- Covers and carries a motion sensor's board under the centre of a moving plate. The board must always point the same way.
- Datum: centre of the plate's underside, z downward.
- Plate: 5 mm thick, M3 threads at (±25, 0), a 3.2 mm hole at (25, 7).
- Board: 32 × 24 × 1.6 mm, two 3.2 mm holes 23 mm apart on its long centre line. Its socket, 4.8 mm high, faces +y.
- Lead: 3.8 mm round, leaving toward +y in a bought strain relief that snaps into an 8 mm hole with flats 7.3 mm apart, in a wall of 0.8 to 1.6 mm.
- Free room: 150 mm across, 60 mm deep.
- Only light loads: its own weight when the plate moves, and pulls on the lead.
- 60 a year, indoors.

Sixty a year do not pay for a mould, so the pod is printed in PA12 powder, which needs no supports inside the hollow.

It is a cup, open toward the plate, 40 × 36 mm outside with 1.6 mm walls, the most that the strain relief accepts. Below 24 mm it tapers to a small end at 31.5 mm.

The board sits on two bosses that rise from the closed lower end and stop at z = 16.5, its socket toward the plate. That puts the plug at z = 12.5, level with the lead's hole. The bosses are 6.5 mm across with 2.3 mm pilot holes for tapping screws.

Two ears, 3.5 mm thick, take the M3 screws. One is widened for a peg of 2.9 mm, 3 mm long, which enters the plate's extra hole. Turned round, the pod does not seat. The peg is shorter than the plate is thick, so the top stays clear.

The model, in CadQuery:

```python
"""Sensor pod. z = 0 lies against the top plate, and z points down from it."""

import cadquery as cq

LEAD_IN = 0.5
M3_CLEAR = 3.4
POD_W, POD_D, POD_H, POD_PEAK, POD_TOP, POD_CORNER = 40, 36, 24, 31.5, 11, 5
POD_WALL, POD_EAR_X, POD_EAR_W, POD_EAR_T = 1.6, 25, 9, 3.5
POD_PEG_Y = 7
POD_PEG_D = 2.9
POD_PEG_L = 3
POD_BOSS_D, POD_BOSS_Z, POD_PILOT, POD_PILOT_L = 6.5, 16.5, 2.3, 8.6
POD_CABLE_Z = 12.5
IMU_Y = -3
IMU_PITCH = 23
BUSHING_HOLE = 8  # panel hole, diameter
BUSHING_FLATS = 7.3  # panel hole, across its two flats
SIDES = (-1, 1)
POD_SCREWS = [(s * POD_EAR_X, 0) for s in SIDES]
IMU_HOLES = [(s * IMU_PITCH / 2, 0) for s in SIDES]


def pod_body(inset):
    corner = POD_CORNER - inset
    height = POD_H - inset / 2
    base = cq.Sketch().rect(POD_W - 2 * inset, POD_D - 2 * inset).vertices().fillet(corner)
    top = cq.Sketch().rect(POD_TOP - inset, POD_TOP - inset).vertices().fillet(corner)
    roof = (
        cq.Workplane("XY")
        .placeSketch(
            base.moved(cq.Location(cq.Vector(0, 0, height))),
            top.moved(cq.Location(cq.Vector(0, 0, POD_PEAK - inset))),
        )
        .loft()
    )
    return cq.Workplane("XY").placeSketch(base).extrude(height).union(roof)


bosses = cq.Workplane("XY", origin=(0, IMU_Y, POD_BOSS_Z)).pushPoints(IMU_HOLES)
ears = (
    cq.Workplane("XY")
    .slot2D(2 * POD_EAR_X + POD_EAR_W, POD_EAR_W)
    .extrude(POD_EAR_T)
    .union(
        cq.Workplane("XY")
        .center(POD_EAR_X / 2, POD_PEG_Y)
        .slot2D(POD_EAR_X + POD_EAR_W, POD_EAR_W)
        .extrude(POD_EAR_T)
    )
    .cut(cq.Workplane("XY").rect(POD_W - 2 * POD_WALL, POD_D).extrude(POD_EAR_T))
)
peg = cq.Workplane("XY").center(POD_EAR_X, POD_PEG_Y).circle(POD_PEG_D / 2).extrude(-POD_PEG_L)
bushing = cq.Sketch().circle(BUSHING_HOLE / 2).rect(BUSHING_HOLE + 1, BUSHING_FLATS, mode="i")

pod = (
    pod_body(0)
    .cut(pod_body(POD_WALL))
    .union(bosses.circle(POD_BOSS_D / 2).extrude(POD_PEAK, combine=False))
    .cut(bosses.circle(POD_PILOT / 2).extrude(POD_PILOT_L, combine=False))
    .intersect(pod_body(0))
    .union(ears)
    .union(peg)
    .faces("<Z")
    .edges()
    .chamfer(LEAD_IN)
    .copyWorkplane(cq.Workplane("XY", origin=(0, 0, POD_EAR_T)))
    .pushPoints(POD_SCREWS)
    .hole(M3_CLEAR)
    .cut(
        cq.Workplane("XZ", origin=(0, POD_D / 2, POD_CABLE_Z))
        .placeSketch(bushing)
        .extrude(POD_WALL)
    )
)

result = pod
```
